This is the right flank of the body's lower band, between the wheels and the lift-off cover. It must shed rain and clear the tyres. 100 a year.

Datum: ground, mid-wheelbase; x rear, y right, z up.

- Cover: inner wall at y 177 behind x −158, closing in by 0.06 mm per mm ahead of it; lower edge at z 354, on a soft sponge strip 3 mm wide that is glued to this part all along and keeps water out. M4 screws at z 360, x −394, −124, 127 and 413, driven from outside. Leave 1.5 mm of play.
- Nose panel at x −490.5; its edge runs through y/z 201/337.5, 220/327.5, 202/294 and 107/267. From the first of these points its top leans back to x −473.5, y 155, z 352.
- Tail panel at x 506.5, up to y/z 220/327.5; from there its top leans forward to x 478.5, y 174, z 352.
- Side panel: hangs from M4 screws at x −65 and 108, y 207. Its top runs from x −87 to 137, and closes the flank there.
- Inner shelf at z 329, reaching y 214.5.
- Tyres: 300 mm across, 83 wide, at x ±295, y 232. Their tops rise to z 323 in front and 314 behind.

Nearly a metre of flank with several slopes, at 100 a year, means folded sheet: 1.5 mm aluminium 5052, which bends at a radius of one thickness and welds to its neighbours.

The main facet is a ledge that falls outward at 28°, so rain runs off. From its outer edge, skirts turn down and inward, cut out to z 324 over the front tyre and z 322 over the rear one. The front gap is only about 1 mm, in the worst position. A chin closes the front corner below.

Along the inner edge, 14 mm upstands stand 1.5 mm inside the cover. There are two, because one fold can't follow the kink at x −158. They carry the four 5.4 mm holes for clinch nuts, drilled after welding, when the band has its final shape. Two 4.5 mm holes in the ledge take the side panel's screws.

CAD program (CadQuery, mm):

```python
"""Belt right."""

import math
import cadquery as cq

CLEAR = {2.5: 2.9, 3: 3.4, 4: 4.5, 5: 5.5, 6: 6.6, 8: 9, 10: 11}
CLINCH_HOLE = 5.4
SKIN = 1.5
NOSE_X, CREASE_X, TAIL_X = -476.5, -158, 481.5
WALL = ((177, 354, 0), (177, 366.5, 0), (155, 388.5, 0.025), (162.5, 426, 0.052), (141, 493, 0.07))  # foot, rim, waist, shoulder, deck edge: y and z at the crease, rise to the rear
NOSE_TAPER = 0.06
RIM_SCREW_Z = 360
RIM_SCREW_X = (-394, -124, 127, 413)
BELT_Y, BELT_Z, BELT_TOP_Z, BELT_FLANGE_Z = 220, 327.5, 352, 366
BELT_FRONT_X, BELT_REAR_X, BELT_NOSE_Z = -490.5, 506.5, 337.5
BELT_LEAN, BELT_PLAY = 0.545, 1.5
FRONT_ARCH = ((-86, 297), (-141, 297), (-148, 324, 12), (-405, 324, 25), (-439, 294))
REAR_ARCH = ((480, 273), (428, 322, 25), (198, 322, 20), (174, 243), (166, 243))
CHIN_Y, CHIN_Z, CHIN_X = 107, 267, -464
PANEL_TOP = (137, 220.5, 326)
LEDGE_SCREW_X = (-65, 108)
LEDGE_SCREW_Y = 207


def around(items):
    return list(zip(items, [*items[1:], items[0]]))


def facing(origin, normal):
    normal = cq.Vector(normal).normalized()
    return cq.Plane(origin, cq.Vector(1, 0, 0) - normal * normal.x, normal)


def normal_of(corners, out=None):
    points = [cq.Vector(*p[:3]) for p in corners]
    normal = sum((a.cross(b) for a, b in around(points)), cq.Vector()).normalized()
    return normal * -1 if out and normal.dot(cq.Vector(out)) < 0 else normal


def common_edge(first, second):
    """The sides of two facets that lie on each other, and whether they run the same way."""
    for i, (a, b) in enumerate(around([cq.Vector(*p[:3]) for p in first])):
        way = (b - a).normalized()
        for j, (c, d) in enumerate(around([cq.Vector(*p[:3]) for p in second])):
            ends = sorted(((c - a).dot(way), (d - a).dot(way)))
            if max((c - a).cross(way).Length, (d - a).cross(way).Length) < 1e-4 and min(ends[1], (b - a).Length) - max(ends[0], 0) > 1:
                return i, j, (d - c).dot(way) > 0


def set_back(corners, backs):
    """The facet's corners after its bent sides have moved in."""
    normal, points, moved = normal_of(corners), [cq.Vector(*p[:3]) for p in corners], []
    ways = [(b - a).normalized() for a, b in around(points)]
    for k, point in enumerate(points):
        before, after = backs.get((k - 1) % len(points), 0), backs.get(k, 0)
        if before or after:
            scale = 1 / ways[k - 1].cross(ways[k]).dot(normal)
            point = point + (ways[k] * before - ways[k - 1] * after) * scale
        moved.append(point)
    return moved


def plate(thickness, corners, points):
    """A flat piece of sheet. A fourth number rounds that corner."""
    up = normal_of(corners)
    plane = cq.Plane(points[0], points[1] - points[0], up)
    flat = (
        cq.Workplane(plane)
        .polyline([plane.toLocalCoords(p).toTuple()[:2] for p in points])
        .close()
        .extrude(thickness)
    )
    for point, corner in zip(points, corners):
        if len(corner) > 3:
            middle = (point + up * (thickness / 2)).toTuple()
            flat = flat.edges(cq.selectors.NearestToPointSelector(middle)).fillet(corner[3])
    return flat.val()


def folded(thickness, facets, out):
    """Sheet laid on the facets, on the side "out" of the first. Each further facet is bent from an earlier one,
    at an inside radius of one thickness. A fourth number rounds a corner."""
    facets, bends = [list(f) for f in facets], []
    if normal_of(facets[0]).dot(cq.Vector(out)) < 0:
        facets[0].reverse()
    backs = [{} for _ in facets]
    for k in range(1, len(facets)):
        parent = next(j for j in range(k) if common_edge(facets[j], facets[k]))
        if common_edge(facets[parent], facets[k])[2]:
            facets[k].reverse()
        i, j, _ = common_edge(facets[parent], facets[k])
        a, b = (cq.Vector(*p[:3]) for p in around(facets[parent])[i])
        way, up, next_up = (b - a).normalized(), normal_of(facets[parent]), normal_of(facets[k])
        angle = math.atan2(up.cross(next_up).dot(way), up.dot(next_up))
        radius = thickness if angle > 0 else -2 * thickness
        backs[parent][i] = backs[k][j] = radius * math.tan(angle / 2)
        bends.append((parent, i, k, j, way, up, angle, radius))
    flats = [set_back(f, back) for f, back in zip(facets, backs)]
    solids = [plate(thickness, corners, points) for corners, points in zip(facets, flats)]
    for parent, i, k, j, way, up, angle, radius in bends:
        (p, q), (s, r) = around(flats[parent])[i], around(flats[k])[j]
        start, end = max(0, (r - p).dot(way)), min((q - p).dot(way), (s - p).dot(way))
        u, v, rise = p + way * start, p + way * end, up * thickness
        strip = cq.Face.makeFromWires(cq.Wire.makePolygon([u, v, v + rise, u + rise], close=True))
        center = p - up * radius
        solids.append(cq.Solid.revolve(strip, abs(math.degrees(angle)), center, center + way * math.copysign(1, angle)))
    return cq.Workplane(obj=solids[0].fuse(*solids[1:], tol=1e-4).clean())


def pierce(piece, diameter, seats, offset=0, reach=3.2):
    for seat in seats:
        piece = piece.cut(cq.Workplane(seat).workplane(offset=offset).circle(diameter / 2).extrude(reach, both=True))
    return piece


def on_facet(corners, x=None, y=None, z=None):
    """The point of a facet's plane that has the two given coordinates."""
    normal, start = normal_of(corners).toTuple(), corners[0]
    k = [x, y, z].index(None)
    rest = sum(n * (v - s) for n, v, s in zip(normal, (x, y, z), start) if v is not None)
    return tuple(start[k] - rest / normal[k] if v is None else v for v in (x, y, z))


def between(a, b, level):
    """The point of the line from a to b at which level(point) is nought."""
    share = level(a) / (level(a) - level(b))
    return tuple(u + (v - u) * share for u, v in zip(a, b))


def line_z(line, x):
    return WALL[line][1] + WALL[line][2] * (x - CREASE_X)


def wall(x, z):
    """The point of the shell's right wall at x and z."""
    y = WALL[0][0] + NOSE_TAPER * min(x - CREASE_X, 0)
    for k in range(4):
        lean = (WALL[k + 1][0] - WALL[k][0]) / (WALL[k + 1][1] - WALL[k][1])
        y += lean * max((z if k == 3 else min(z, line_z(k + 1, x))) - line_z(k, x), 0)
    return x, y, z


def flange(x, z=BELT_TOP_Z):
    return x, WALL[0][0] - INSET + NOSE_TAPER * min(x - CREASE_X, 0), z


def skirt(x, z, *radius):
    return x, BELT_Y - BELT_LEAN * (BELT_Z - z), z, *radius


def upstand(a, b):
    return [flange(a), flange(b), flange(b, BELT_FLANGE_Z), flange(a, BELT_FLANGE_Z)]


RIM_SEATS = [facing(wall(x, RIM_SCREW_Z), (-NOSE_TAPER * (x < CREASE_X), 1, 0)) for x in RIM_SCREW_X]
INSET = SKIN + BELT_PLAY  # the belt's flanges stand inside the shell's rim
LEDGE_PLANE = [skirt(BELT_FRONT_X, BELT_Z), skirt(BELT_REAR_X, BELT_Z), flange(TAIL_X - INSET), flange(CREASE_X)]
LEDGE_NOSE = on_facet(LEDGE_PLANE, x=BELT_FRONT_X, z=BELT_NOSE_Z)
LEDGE_UP = normal_of(LEDGE_PLANE, (0, 0, 1))
LEDGE_SEATS = [facing(on_facet(LEDGE_PLANE, x=x, y=LEDGE_SCREW_Y), LEDGE_UP) for x in LEDGE_SCREW_X]
CHIN = [skirt(BELT_FRONT_X, FRONT_ARCH[-1][1]), skirt(*FRONT_ARCH[-1]), (CHIN_X, CHIN_Y, CHIN_Z), (BELT_FRONT_X, CHIN_Y, CHIN_Z)]


def make_belt_right():
    front = [skirt(BELT_FRONT_X, BELT_Z), skirt(FRONT_ARCH[0][0], BELT_Z), *[skirt(*p) for p in FRONT_ARCH], CHIN[0]]
    rear = [skirt(BELT_REAR_X, BELT_Z), skirt(BELT_REAR_X, REAR_ARCH[0][1]), *[skirt(*p) for p in REAR_ARCH], skirt(PANEL_TOP[0] - 7, BELT_Z)]
    gore = [LEDGE_NOSE, between(LEDGE_NOSE, flange(CREASE_X), lambda p: p[0] - CREASE_X + 25), flange(CREASE_X - 25), flange(NOSE_X + INSET)]
    piece = folded(SKIN, [[*LEDGE_PLANE, LEDGE_NOSE], front, rear, CHIN, gore,
                          upstand(CREASE_X + 10, TAIL_X - 12), upstand(NOSE_X + 12, CREASE_X - 120)], (0, 0, 1))
    piece = pierce(piece, CLINCH_HOLE, RIM_SEATS, offset=-INSET)
    return pierce(piece, CLEAR[4], LEDGE_SEATS)


result = make_belt_right()
```
